A drone's battery pack has 13 pouch cells in series. Their tabs pass up through slots in a circuit board, and this part joins each tab to the next cell's and to a copper land on the board.

- Tabs: 28 mm wide, 0.5 mm thick, 6.3 mm apart centre to centre, standing 3 mm above the board.
- Joined by soldering on the board and against both tabs; the tabs' tips must stay visible.
- Current: 197 A continuous, twice that for seconds.
- Sealed inside the pack, but it shakes in flight.
- Fourteen in a pack, of which two join only an end tab to its land, and two packs in an aircraft: 112,000 a year.

Between two tabs there is 6.3 - 0.5 = 5.8 mm. A flat copper block 5.7 mm wide drops in with 0.05 mm a side, a gap that solder fills by itself. It is as long as the tab is wide, 28 mm, so current crosses along the whole tab.

Thickness decides the heating. At 2 mm the current crosses 28 x 2 = 56 mm², which makes 3.5 A/mm² at 197 A and about 7 for the short peaks. It also leaves 1 mm of tab showing above, so the joint can be inspected.

Corners have a 1 mm radius. At 112,000 a year a blanking die in copper strip is the obvious way. Tumbling removes the burr that would hold the link off its land, and tin plating helps the solder wet.

The part in OpenSCAD (millimetres):

```openscad
// Tab link. It is soldered to its land and between the tabs of two neighbouring cells.

$fn = 96;

CELL = [6.3, 137, 238];
TAB_WIDTH = 28;
TAB_T = 0.5;
LINK_T = 2;
CORNER_R = 1;

module outline(size, r) {
    offset(r = r)
        square([size[0] - 2 * r, size[1] - 2 * r], center = true);
}

linear_extrude(height = LINK_T)
    outline([CELL[0] - TAB_T - 0.1, TAB_WIDTH], CORNER_R);
```
